Carbon arms on a quadcopter are held in two-part clamps, and this is the loose half. One design must serve all twelve places: eight in the body and four under the motors.

- Tube: 25 mm outside, 1 mm wall.
- Other half: 10 mm along the tube and 37 mm across; faces this one across the tube, stops 0.5 mm short of the tube's axis, and has two M3 threads 31 mm apart. The screws enter from this half and are tightened to 0.5 N m.
- In the body, a flat plate lies on this half, 15 mm from the tube's axis. 
- Eight of the twelve also fix the tube's angle and position, by a 2 x 4 mm dowel in a 2.1 mm hole or slot in its wall.
- Worst load: 232 N, pulling this half away from the other.
- Outdoor use; 960 a year.

A thin carbon tube wants even pressure, so the cap is a solid block with a true half bore, milled from 6061. It is 10 mm along the tube and 37 mm across.

The face stops 0.5 mm short of the axis. With the other half that leaves a 1 mm gap, so the screws squeeze the tube and not the blocks. At 0.5 N m each M3 screw pulls about 0.5 / (0.2 x 0.003) = 830 N, and two of them far exceed the 232 N load. Their 3.4 mm clearance holes leave 1.3 mm of metal on the bore side and the same outside.

A 2.05 mm hole through the middle of the crown takes the dowel, set with retaining compound. The crown is 2.5 mm thick, so a flush 4 mm dowel stands 1.5 mm into the bore and passes right through the tube's wall. Places without a dowel use the same cap and leave the hole empty.

The model, in CadQuery:

```python
"""Clamp cap."""

import cadquery as cq

M3_CLEAR = 3.4
ARM_D = 25
CLAMP_W, CLAMP_T, CLAMP_H, CLAMP_GAP, CLAMP_BOLT = 37, 10, 15, 0.5, 15.5
PIN_SEAT = 2.05


def clamp_half(hole_d, height=CLAMP_H):
    """Half a tube clamp over the x axis; the two halves stand a millimetre apart, so that the screws squeeze the tube."""
    tube = cq.Workplane("YZ").circle(ARM_D / 2).extrude(CLAMP_T, both=True)
    return (
        cq.Workplane("XY", origin=(0, 0, CLAMP_GAP))
        .box(CLAMP_T, CLAMP_W, height - CLAMP_GAP, centered=(True, True, False))
        .cut(tube)
        .faces(">Z")
        .workplane()
        .rarray(1, 2 * CLAMP_BOLT, 1, 2)
        .hole(hole_d)
    )


cap = clamp_half(M3_CLEAR).faces(">Z").workplane().hole(PIN_SEAT)

result = cap
```
